- Yearly need: 300.
- Closes the cable room in a robot's cast base from below. A 1.5 mm PET sheet is glued on top of it, inside the opening; on that sheet a cable bundle lies in a spiral and slides as the robot turns.
- Datum: the base's centre; half-sizes in x and y. The opening is 379 by 280 mm, its corners cut straight from (379, 134) to (222, 280).
- The rim round it is as cast, and lies 16 mm above the floor on four corner feet.
- The feet begin outside 404 by 305 mm, with corners cut from (404, 145) to (232, 305).
- Nothing may hang down to the floor.
- It must come off for work on the cables, and keep dust and splashes out to IP54.
- Load: only the bundle's weight.

The load is small and the shape flat, so this is a laser-cut plate of 3 mm mild steel, painted. At 802 by 604 mm it weighs about 10 kg, which one person can handle.

Its outline follows the opening with cut corners. It overlaps the rim by 22 mm at the sides, and stays about 3 mm inside the feet.

Sixteen holes for M6 screws run round the rim, 11 mm in from the straight edges and never more than 180 mm apart, so that the thin plate stays down between them. The rim is left as cast, so the plate is bedded in sealant, which fills the unevenness where a thin gasket might leak. A normal M6 head under the plate still leaves about 7 mm to the floor.

CAD program (CadQuery, mm):

```python
"""Floor plate."""

import cadquery as cq

SHEET = 3.04
CLEAR = {3: 3.4, 4: 4.5, 5: 5.5, 6: 6.6, 8: 9, 10: 11, 12: 13.5, 16: 17.5, 20: 22}


def octagon(x, y, flat_x, flat_y):
    quarter = [(x, flat_y), (flat_x, y)]
    half = quarter + [(-a, b) for a, b in quarter[::-1]]
    return half + [(-a, -b) for a, b in half]


FLOOR_SCREWS = [(x * a, y * b) for a in (1, -1) for b in (1, -1) for x, y in ((70, 291), (205, 291), (309, 215), (390, 90))]

# bedded in sealant
result = (
    cq.Workplane("XY")
    .polyline(octagon(401, 302, 231, 144))
    .close()
    .extrude(SHEET)
    .edges("|Z")
    .fillet(27)
    .faces(">Z")
    .workplane(origin=(0, 0, SHEET))
    .pushPoints(FLOOR_SCREWS)
    .hole(CLEAR[6])
)
```
